- Keeps a cart's battery in place in a folded equipment box, with the main switchgear beside it. 300 a year.
- Datum: the box's floor, under the battery's middle; x across, y along.
- Battery: 171 x 247 x 158 high, 8 kg, with 6 mm foam pads on all sides. It is lifted out upward, while the case stays in.
- Two upright plates, welded in, hold the battery lengthwise: inner faces at y = ±130.
- A strap over the battery is screwed to both sides with M5 at y = 0, 120 up.
- Contactor and fuse holder: M4 from below at x = ±16 and ±72, y = -161. The screws' heads lie in 12 mm holes in the box's floor.
- Box: M5 from below at (±72, -100) and (±72, 96).
- Emergency stops: 3 m/s² in any direction.
- Room: x = ±96, y = -210 to 145, height 184.

Everything here hangs on a floor with walls round it, so one sheet does it: 2 mm 5052, cut by laser, with three walls folded up. The fourth side stays open, and one of the two welded plates closes it. The other plate parts battery from switchgear.

The case is 188 wide and 324 long. Inside it is 184 wide: battery and two pads take 183, so the pack drops in with 0.5 mm of play a side. The walls end 140 above the box's floor. The battery stands out by some 24 mm, within easy reach for lifting, yet is held over most of its height.

In a stop the pack pushes with only 8 x 3 = 24 N, so 2 mm is ample. Holes of 6.4 mm in floor and sides take clinch nuts for the box's and the strap's screws, since nobody can reach behind with a spanner. The top edges have notches, 26 wide and 18 deep. It lies inside, so it stays uncoated.

The model, in FreeCAD:

```python
"""Battery case. Three walls folded up from the floor; the battery stands between two welded dividers, which take its weight in a crash. The brief's datum lies at (0, -200, 132)."""

import math

import FreeCAD as App
import Part
from FreeCAD import Vector

THIN, THIN_R = 2, 2.5  # sheet and its inside bend radius
BELLY_LOW = 130
BELLY_FLOOR = BELLY_LOW + THIN
CASE_X = 94
CASE_YS = (-392, -68)
CASE_TOP = 272
CASE_NOTCH, CASE_NOTCH_XS, CASE_NOTCH_YS = (26, 18), (-42, 42), (-360, -250, -125)  # in the top edges of its end and side walls
CASE_SCREWS = [(x, y) for x in (-72, 72) for y in (-300, -104)]
BATTERY_Y = -200
STRAP_SCREW_Z = 252
CONTACTOR_AT, FUSE_AT, SWITCHGEAR_HOLES = (-44, -361), (44, -361), ((-28, 0), (28, 0))
SWITCHGEAR_SCREWS = [(x + u, y + v) for x, y in (CONTACTOR_AT, FUSE_AT) for u, v in SWITCHGEAR_HOLES]
CLEAR = {3: 3.4, 4: 4.5, 5: 5.5, 6: 6.6, 8: 9}
CLINCH = {4: (5.4, 7.9, 2), 5: (6.4, 8.7, 2), 8: (10.5, 12.7, 5.5)}  # hole, body, height


def rounded_face(corners):
    """A flat face with square corners, each given as its point and its radius (0 for a sharp one)."""
    points = [p for p, r in corners]
    arcs = []
    for i, (p, r) in enumerate(corners):
        back = (points[i - 1] - p).normalize()
        ahead = (points[(i + 1) % len(points)] - p).normalize()
        middle = p + (back + ahead) * (r * (1 - math.sqrt(0.5)))
        arcs.append((p + back * r, middle, p + ahead * r))
    edges = []
    for i, (start, middle, end) in enumerate(arcs):
        edges.append(Part.LineSegment(arcs[i - 1][2], start).toShape())
        if corners[i][1] > 0:
            edges.append(Part.Arc(start, middle, end).toShape())
    return Part.Face(Part.Wire(edges))


rise = THIN + THIN_R
inner_x, inner_y, inner_z = CASE_X - THIN, CASE_YS[0] + THIN, BELLY_FLOOR + THIN

# floor and side walls
sides = rounded_face([(Vector(x, CASE_YS[1], z), r) for x, z, r in (
    (-CASE_X, CASE_TOP, 0),
    (-CASE_X, BELLY_FLOOR, rise),
    (CASE_X, BELLY_FLOOR, rise),
    (CASE_X, CASE_TOP, 0),
    (inner_x, CASE_TOP, 0),
    (inner_x, inner_z, THIN_R),
    (-inner_x, inner_z, THIN_R),
    (-inner_x, CASE_TOP, 0),
)]).extrude(Vector(0, -(CASE_YS[1] - CASE_YS[0] - rise - 1), 0))

# floor and end wall
end_x = CASE_X - rise - 1
end_wall = rounded_face([(Vector(-end_x, y, z), r) for y, z, r in (
    (CASE_YS[0], CASE_TOP, 0),
    (CASE_YS[0], BELLY_FLOOR, rise),
    (CASE_YS[1], BELLY_FLOOR, 0),
    (CASE_YS[1], inner_z, 0),
    (inner_y, inner_z, THIN_R),
    (inner_y, CASE_TOP, 0),
)]).extrude(Vector(2 * end_x, 0, 0))

case = sides.fuse(end_wall).removeSplitter()

# screw holes in the floor
cuts = []
for spots, d in ((CASE_SCREWS, CLINCH[5][0]), (SWITCHGEAR_SCREWS, CLEAR[4])):
    for x, y in spots:
        cuts.append(Part.makeCylinder(d / 2, THIN + 2, Vector(x, y, BELLY_FLOOR - 1)))

# strap screws, through both side walls
cuts.append(Part.makeCylinder(CLINCH[5][0] / 2, 2 * CASE_X + 2, Vector(-CASE_X - 1, BATTERY_Y, STRAP_SCREW_Z), Vector(1, 0, 0)))

# notches in the top edges
half, depth = CASE_NOTCH[0] / 2, CASE_NOTCH[1]
notch = ((-half, depth, 0), (-half, -depth, THIN_R), (half, -depth, THIN_R), (half, depth, 0))
for y in CASE_NOTCH_YS:
    face = rounded_face([(Vector(-CASE_X - 1, y + u, CASE_TOP + v), r) for u, v, r in notch])
    cuts.append(face.extrude(Vector(2 * CASE_X + 2, 0, 0)))
for x in CASE_NOTCH_XS:
    face = rounded_face([(Vector(x + u, CASE_YS[0] - 1, CASE_TOP + v), r) for u, v, r in notch])
    cuts.append(face.extrude(Vector(0, THIN + 2, 0)))

result = case.cut(cuts).removeSplitter()
Part.show(result)
```
